Two hydraulic rams push up the inner mast of a pallet stacker through this crosspiece at its top. Taking the centreline and the line through both rams as datums, the rams stand 300 mm either side, each with a 38 mm shoulder from below and a 24.8 mm spigot above it. The mast's two channels offer a flange face 35 mm behind that line, from 310 to 355 mm out. Two chain sheaves hang 212 mm out and 47 mm behind the line, between pairs of 8 mm steel plates that must be fixed here. Each ram pushes with 15.5 kN and each sheave pulls down with 15.1 kN, at every lift. A fixed wall stands 57 mm in front of the line, and the moving head must keep 25 mm from it for fingers. 400 are needed a year.

Each sheave pulls 88 mm inboard of its ram, so the crosspiece bends with 15.1 × 0.088 = 1.33 kN m. A section of 40 × 40 mm has 10,700 mm³ and sees 125 MPa, a sound level for S355 that is loaded at every lift.

The bar runs 710 mm from channel to channel and lies against their flanges, where it is welded. The sheaves' plates are welded to it too, so the chains' pull reaches the rams through one piece.

The bar alone is too narrow to surround the rams' seats. A round lobe of 29 mm radius therefore stands about each 25 mm hole. It reaches 29 mm forward and leaves 28 mm to the wall.

At 40 mm thick the outline is flame-cut from plate. The seats are drilled afterwards, as a flame-cut hole is too rough to place a ram.

CAD program (CadQuery, mm):

```python
"""Mast head. The line through both rams lies at y = 383, +y points back to the channels, and the underside is at z = 0."""

import cadquery as cq

SIDES = (-1, 1)
CHANNEL_W = 100
MAST_Y = 468
INNER_X = 355
MAST_FRONT = MAST_Y - CHANNEL_W / 2
HEAD_T = 40
RAM_X = 300
RAM_Y = 383

rams = [(s * RAM_X, RAM_Y) for s in SIDES]

bar = cq.Workplane("XY", origin=(0, RAM_Y - 5, 0)).box(
    2 * INNER_X, MAST_FRONT - (RAM_Y - 5), HEAD_T, centered=(True, False, False)
)
bosses = cq.Workplane("XY").pushPoints(rams).circle(29).extrude(HEAD_T)

head = (
    bar.union(bosses)
    .faces(">Z")
    .workplane(origin=(0, 0, 0))
    .pushPoints(rams)
    .hole(25)
)

result = head
```
